This is the belly half of a 46 kg drone's fuselage, 60 a year, used outdoors. Datum: x from the centreline, y aft from a plane 16 ahead of the nose, z up from the parting plane.
- Bonds to the upper half at z 0, to canard skins at x ±215 (y 295 to 466) and to wing skins at x ±285 (from y 788).
- Holds two battery packs, together 186 wide, at y 622 to 928. Their floor's underside is at z −79 and is propped off the belly by bearers 12.7 high; 522 N at 3.8 g.
- Legs 10 thick pass through at x ±160, y 925 to about 1090.
- Payload beams 14 wide stand out through it at x ±265, y 810 to 963.
- A camera neck of 72 diameter, on soft mounts, passes at (0, 450).
- Threaded bushes: M16 at (−20, 310), M8 at (35, 270), M12 at (22, 540).
- Smooth outside, with low tooling cost.

A large, smooth, shallow shell at 60 a year suits polycarbonate sheet, formed over one tool and trimmed on a router. The wall is 1.5 mm.

The body, wing roots and canard fillets are one surface, so the only seams are at the parting plane and at x ±215 and ±285. Everything narrows downward from the parting plane, with 2° on the flanks, so the sheet lifts off its tool. Under most of the packs' length the belly is flat and 92 mm deep inside, which gives the bearers their 12.7 mm and a bond line at each edge.

The openings are cut after forming. The leg slots are 177 x 10.3 mm, which leaves 0.15 mm of adhesive on each side. They end at y 1096, close behind the legs where these cross the skin, which leaves only round ends for the adhesive to fill; slots that ran on to y 1112 would leave about 22 mm of each open to the rain. The beam slots are 14.3 mm wide and run 3.5 mm past each end of the beam; adhesive fills the ends. The camera's 80 mm hole leaves 4 mm all round, so the neck can move on its mounts. Bush holes are 0.25 mm over size.

The model, in build123d:

```python
"""Lower shell."""

import math
from bisect import bisect
from functools import cache
from itertools import accumulate
from build123d import *

UP, DOWN = 1, -1
PORT, STARBOARD = 1, -1
BOND = 0.15              # adhesive line
SHELL = 1.5
BEDDING = 0.1            # sealant under the fittings in the belly
FUSELAGE = [
    (75, 73, 73, 12, 55, 46, 20, 20), (120, 95, 95, 28, 73, 61, 20, 20), (165, 110, 110, 44, 84, 69, 20, 20),
    (200, 118, 118, 53, 88, 73, 20, 20), (235, 124, 124, 56, 92, 76, 20, 20), (270, 128, 128, 59, 96, 79, 20, 20),
    (305, 131, 131, 62, 100, 82, 20, 20), (400, 136, 136, 68, 104, 89, 20, 20), (480, 138, 138, 72, 105, 92, 20, 20),
    (560, 138, 138, 74, 105, 92, 24, 24), (640, 138, 139, 74, 105, 92, 28, 22), (690, 138, 147, 74, 104, 92, 26, 18),
    (730, 138, 165, 73, 103, 92, 22, 14), (765, 138, 200, 72, 102, 92, 19, 11), (787, 138, 248, 71, 101, 92, 17, 8),
    (815, 137, 288, 69, 99, 92, 20, 8), (860, 136, 304, 66, 95, 92, 25, 9), (895, 134, 308, 63, 91, 92, 26, 9),
    (930, 132, 308, 58, 87, 90, 26, 9), (965, 129, 302, 50, 83, 85, 25, 9), (1000, 125, 290, 40, 79, 78, 23, 9),
    (1050, 117, 256, 26, 64, 63, 20, 9), (1095, 107, 205, 16, 46, 47, 17, 10), (1125, 100, 160, 11, 35, 36, 15, 11),
    (1148, 90, 112, 8, 27, 28, 13, 12), (1168, 74, 76, 6, 20, 21, 12, 12)]
NOSE_ROWS = [(17.5, 0.05), (19.1, 0.15), (21.6, 0.25), (26.3, 0.38), (33.0, 0.52), (41.2, 0.65), (50.5, 0.77), (62.0, 0.89)]      # y, share of the first section
TAIL = 1188
SHOULDER = {UP: 2.1, DOWN: 2.25}     # fullness of the section
DRAFT = math.tan(math.radians(2))
TRAILING = 1162
ROOT = 285
FOLD = 820
WING = [(ROOT, 788, TRAILING, 27, 12), (FOLD, 857, TRAILING, 22, 9.5)]
CANARD_ROOT, CANARD_TIP = 215, 626                   # the canard's halves are bonded on beyond their fillets
CANARD = [(CANARD_ROOT, 295, 466, 19, 5.5), (CANARD_TIP, 339, 466, 14.5, 4.5)]      # 4% of camber lift the nose
CANARD_FILLET = [(108, 205, 560, 68, 58), (120, 228, 540, 53, 43), (130, 250, 520, 40, 30), (142, 268, 499, 30, 19), (160, 282, 480, 23, 11), (185, 290, 470, 20, 7)]
BOSS_WALL = 2.8
ROOT_END = 1066          # trailing edge of the wing root beside the elevon
CORNER = [(975, 226, 26, 10, 4), (1015, 224, 46, 17, 8), (1055, 220, 56, 17, 14), (1095, 216, 55, 14, 19), (1138, 213, 47, 10, 20)]
CORNER_END = 1150
MAIN_SPAR = (946, 6.3, 24, 16)
SLEEVE = (*MAIN_SPAR[:2], 28, 24.1)
LEG_X = 160
LEG_THICK = 10
RACK_X = 265
RACK_Y = 870
RACK_PITCH = 100
BEAM_WIDE = 14
BEAM_TOE = 10
LEG_SLOT = (919, 1096)   # the legs cross the skin from 925 to about 1090; adhesive fills the round ends
POD_Y = 450
POD_HOLE = 80
STOP_AT, PITOT_AT, OUTLET_AT = (-20, 310), (35, 270), (22, 540)      # in the belly: stop button, airspeed probe, payload socket
BUSHES = {STOP_AT: 16, PITOT_AT: 8, OUTLET_AT: 12}


def between(rows, station):
    """The row at a station on a straight taper."""
    a, b = rows[0], rows[-1]
    return tuple(u + (v - u) * (station - a[0]) / (b[0] - a[0]) for u, v in zip(a, b))


def even(rows, count):
    """Rows at even steps, on curves that pass through the given ones and never overshoot them."""
    steps = [math.hypot(b[0] - a[0], max(abs(v - u) for u, v in zip(a[1:], b[1:]))) for a, b in zip(rows, rows[1:])]
    rates = [[(v - u) / h for u, v in zip(a, b)] for a, b, h in zip(rows, rows[1:], steps)]
    slopes = [rates[0], *([2 * p * q / (p + q) if p * q > 0 else 0 for p, q in zip(a, b)] for a, b in zip(rates, rates[1:])), rates[-1]]
    run, out = [0, *accumulate(steps)], []
    for i in range(count):
        s = run[-1] * i / (count - 1)
        k = min(bisect(run, s), len(steps)) - 1
        t, h = (s - run[k]) / steps[k], steps[k]
        out.append(tuple((1 + 2 * t) * (1 - t) ** 2 * a + t * (1 - t) ** 2 * h * p + t * t * (3 - 2 * t) * b + t * t * (t - 1) * h * q
                         for a, b, p, q in zip(rows[k], rows[k + 1], slopes[k], slopes[k + 1])))
    return out


def dome(row, tip, sizes):
    """Rows that close a body from a row to its tip, which keeps some draft; sizes are the columns that shrink."""
    turns = [math.radians(a) for a in (15, 30, 45, 58, 69, 79, 87)]
    return [(row[0] + (tip - row[0]) * (0.8 * math.sin(t) + 0.2 * (1 - math.cos(t))), *(v * math.cos(t) if k in sizes else v for k, v in enumerate(row) if k)) for t in turns]


def grown(arches, by):
    """Arches, which stand on the mid-plane at both ends, moved outward square to their surface."""
    def way(points, k):
        return sum(((b - a).normalized() for a, b in zip(points[max(k - 1, 0):k + 1], points[max(k, 1):k + 2])), Vector())
    columns, out = list(zip(*arches)), []
    for i, arch in enumerate(arches):
        normals = [way(columns[j], i).cross(way(arch, j)).normalized() for j in range(len(arch))]
        for j in (0, -1):
            normals[j] = Vector(normals[j].X, normals[j].Y, 0).normalized()
        out.append([p + n * by for p, n in zip(arch, normals)])
    return out


def half_body(arches, by, side, breaks=()):
    """The solid under a row of arches, grown outward, standing on the bond line; breaks are the points where an arch's curve is pieced."""
    along = 0 if abs(arches[0][0].X - arches[0][-1].X) < 1e-6 else 1
    rings, wires = grown(arches, by), []
    for ring in (rings[0], rings[-1]):
        station = tuple(ring[len(ring) // 2])[along]
        ring[:] = [Vector(station, p.Y, p.Z) if along == 0 else Vector(p.X, station, p.Z) for p in ring]
    for ring in rings:
        ring = [Vector(p.X, p.Y, side * (p.Z + BOND / 2 * math.exp(-abs(p.Z)))) for p in ring]
        cuts = [0, *breaks, len(ring) - 1]
        wires.append(Wire([*(curve(ring[a:b + 1]) for a, b in zip(cuts, cuts[1:])), Edge.make_line(ring[-1], ring[0])]))
    faces = Solid.make_loft(wires).faces().sort_by(lambda face: abs(face.position_at(0.5, 0.5).Z - side * BOND / 2))
    return Solid(Shell([Face(faces[0].outer_wire()), *faces[1:]]))


def thickness(s):
    """The four-digit NACA thickness at a fraction of the chord, 1 at its greatest."""
    return 2.969 * math.sqrt(s) - 1.26 * s - 3.516 * s ** 2 + 2.843 * s ** 3 - 1.036 * s ** 4


FOIL = 18                # points along an airfoil's half


def airfoil(row, side, wall, end=None):
    """Half of the section inside the skin; its trailing edge is round, at end if the section is cut short."""
    x, leading, trailing, high = *row[:3], row[3 if side == UP else 4]
    front, chord, high = leading + wall, trailing - leading - 2 * wall - 0.5, max(high - wall, 0.5)
    reach = (end - wall - 8 - front) / chord if end else 1
    spots = [reach * (0.98 * (k / FOIL) ** 2 + 0.02 * k / FOIL) * (1 + 0.6 * (k / FOIL) * (1 - k / FOIL)) for k in range(FOIL + 1)]
    arch = [Vector(x, front + chord * s, high * thickness(s) + 0.5 * s) for s in spots]
    last, deep = arch[-1], 8 if end else 0.5
    return arch + [Vector(x, last.Y + deep * math.sin(t), last.Z * math.cos(t)) for t in (math.pi / 8 * k for k in (1, 2, 3, 4))]


def spaced(points, count):
    """Points along a fine line, closer where it turns."""
    legs = [b - a for a, b in zip(points, points[1:])]
    size = sum(leg.length for leg in legs) / 200
    run = [0, *accumulate(b.length + size * a.get_angle(b) * 0.8 for a, b in zip([legs[0], *legs], legs))]
    spots = [(bisect(run, s := run[-1] * k / count) - 1, s) for k in range(1, count)]
    return [points[0], *(points[i] + legs[i] * ((s - run[i]) / (run[i + 1] - run[i])) for i, s in spots), points[-1]]


FLANK = 16               # points up the fuselage's flank


@cache
def fuselage_arches(side):
    first, last = FUSELAGE[0], FUSELAGE[-1]
    nose = [(y, *(v * share for v in first[1:])) for y, share in NOSE_ROWS]
    arches = []
    for y, half, wide, crown, high, low, above, below in even([*nose, *FUSELAGE, *dome(last, TAIL, range(1, 8))], 84):
        high, blend, power = (high, above, 2 / SHOULDER[UP]) if side == UP else (low, below, 2 / SHOULDER[DOWN])
        line = []
        for k in range(121):
            t = math.pi / 2 * (1 - math.cos(math.pi * k / 120)) / 2
            z = high * math.sin(t) ** power
            shelf = (wide - half) * (1 - (z / high) ** 2) / (1 + (z / blend) ** 2.8)
            line.append(Vector(crown + (half - crown - DRAFT * z) * abs(math.cos(t)) ** power + shelf, y, z))
        flank = spaced(line, FLANK)
        arches.append(flank + [Vector(-p.X, y, p.Z) for p in flank[::-1]])
    return arches


@cache
def fuselage(side, by):
    """The fuselage with its wing blend, grown from the inside of its skin."""
    return half_body(fuselage_arches(side), by, side, (FLANK, FLANK + 1))


@cache
def canard_root(side, by):
    rows = even([*CANARD_FILLET, CANARD[0], between(CANARD, CANARD_ROOT + 40 - by)], 18)
    return half_body([airfoil(r, side, SHELL) for r in rows], by, side, (FOIL,))


@cache
def wing_root(side, by):
    rows = [between(WING, x) for x in (100 + 2 * by, ROOT + 50 - by)]
    return half_body([airfoil(r, side, SHELL, ROOT_END) for r in rows], by, side, (FOIL,))


def oval(x, y, half, high, power, draft):
    line = [Vector(x + (half - draft * high * math.sin(t) ** (2 / power)) * math.copysign(abs(math.cos(t)) ** (2 / power), math.cos(t)), y, high * math.sin(t) ** (2 / power))
            for t in (math.pi * k / 160 for k in range(160))]
    return spaced([*line, Vector(x - half, y, 0)], 20)


@cache
def tail_corner(side, by):
    end = [(y, x, half - (CORNER[-1][3] - high), high, low) for y, x, half, high, low in dome(CORNER[-1], CORNER_END, (3, 4))]
    return half_body([oval(x, y, half, high if side == UP else low, 3.2, DRAFT) for y, x, half, high, low in even([*CORNER, *end], 36)], by, side)


@cache
def hull(side, by):
    """Fuselage, wing roots, tail corners and canard fillets as one body on one side of the mid-plane."""
    with BuildPart() as body:
        add(fuselage(side, by))
        for limb in (wing_root(side, by), tail_corner(side, by), canard_root(side, by)):
            add([limb, limb.mirror(Plane.YZ)])
    return body.part


def curve(points):
    return Edge.make_spline([Vector(*p) for p in points], parameters=list(range(len(points)))) if len(points) > 2 else Edge.make_line(*points)


def fuselage_arch(side, y):
    arches = fuselage_arches(side)
    k = bisect([arch[0].Y for arch in arches], y)
    t = (y - arches[k - 1][0].Y) / (arches[k][0].Y - arches[k - 1][0].Y)
    return [p + (q - p) * t for p, q in zip(arches[k - 1], arches[k])]


def belly(x, y):
    """The place of a fitting under the flat belly, with Z outward."""
    fore, here, aft = (fuselage_arch(DOWN, y + d)[FLANK].Z for d in (-15, 0, 15))
    normal = Vector(0, fore - aft, -30).normalized()
    return Plane((x, y, (SHELL + BEDDING) / normal.Z - here), x_dir=(1, 0, 0), z_dir=normal).location


def bare_shell(side):
    with BuildPart() as shell:
        add(hull(side, SHELL))
        add(hull(side, 0), mode=Mode.SUBTRACT)
        with Locations(*((hand * (x - BOND / 2 + 100), y) for x, y in ((ROOT, 950), (CANARD_ROOT, 400)) for hand in (PORT, STARBOARD))):
            Box(200, 500, 200, mode=Mode.SUBTRACT)
    return shell.part


def belly_holes():
    return [(belly(*at), d + 0.25) for at, d in BUSHES.items()]


BEAM_EYE = SLEEVE[2] / 2 + BOSS_WALL
BEAM_ENDS = (RACK_Y - RACK_PITCH / 2 - BEAM_TOE, SLEEVE[0] + BEAM_EYE)


def beam_slot(hand):
    """A payload beam's sole stands out through it; adhesive fills its round ends"""
    return Pos(hand * RACK_X, sum(BEAM_ENDS) / 2) * RectangleRounded(BEAM_WIDE + 2 * BOND, BEAM_ENDS[1] - BEAM_ENDS[0] + 7, 3.5, mode=Mode.PRIVATE)


@cache
def make_lower_shell():
    slots = [beam_slot(hand) for hand in (PORT, STARBOARD)]
    with BuildPart() as shell:
        add(bare_shell(DOWN))
        with BuildSketch():
            with Locations((0, POD_Y)):
                Circle(POD_HOLE / 2)
            with Locations(*((hand * LEG_X, sum(LEG_SLOT) / 2) for hand in (PORT, STARBOARD))):
                SlotOverall(LEG_SLOT[1] - LEG_SLOT[0], LEG_THICK + 2 * BOND, rotation=90)
            add(slots)
        extrude(amount=-120, mode=Mode.SUBTRACT)
        for place, d in belly_holes():
            with Locations(place):
                Cylinder(d / 2, 10, mode=Mode.SUBTRACT)
    return shell.part


def way(place, local):
    return [round(v, 5) for v in (place * Pos(local)).position - place.position]


result = make_lower_shell()
```
